A castor wheel turns on needle rollers, and this part is their inner track. It also keeps the fork's legs apart. The legs are 45 mm apart, and an M8 class 8.8 bolt through both, tightened to 20 N m, clamps our part so that it cannot turn.

Nine hardened rollers, 4 x 34.8 mm, run round it with their centres on a 16.1 mm circle and want 0.05 mm of radial play. The wheel load is 1,570 N rolling, 1,760 N at a sill and 3,140 N standing.

The part is pushed in last, through rollers that may have dropped 0.2 mm inwards. It runs in grease, in damp air. 100,000 a year.

The rollers fix the outside at 12 mm and the legs fix the length at 45 mm, so what remains is the steel, the bore and the ends. Cold-drawn precision tube, 12 x 1.8 mm, comes with a surface good enough to roll on. It only needs cutting and chamfering.

The 8.4 mm bore passes the bolt. At 20 N m the bolt pulls about 12.5 kN, which puts 217 MPa on the wall and 316 MPa on the chamfered ends. The tube yields at over 500 MPa.

The busiest roller carries about 4/9 of the load. That gives some 710 MPa of contact pressure when rolling, below first yield at about 900. Standing at 3,140 N it reaches about 1,000, so long parking may leave faint marks. I accept that instead of hardening.

A 0.5 mm chamfer at each end lifts the dropped rollers. The finish is blackening and oil, since zinc would be rolled off.

The part in CadQuery (millimetres):

```python
"""Axle sleeve."""

import cadquery as cq

LEG_GAP = 45
SLEEVE_D = 12
SLEEVE_BORE = 8.4
LEAD_IN = 0.5

result = (
    cq.Workplane("XY")
    .circle(SLEEVE_D / 2)
    .extrude(LEG_GAP / 2, both=True)
    .faces("<Z or >Z")
    .edges()
    .chamfer(LEAD_IN)
    .faces(">Z")
    .workplane()
    .hole(SLEEVE_BORE)
)
```
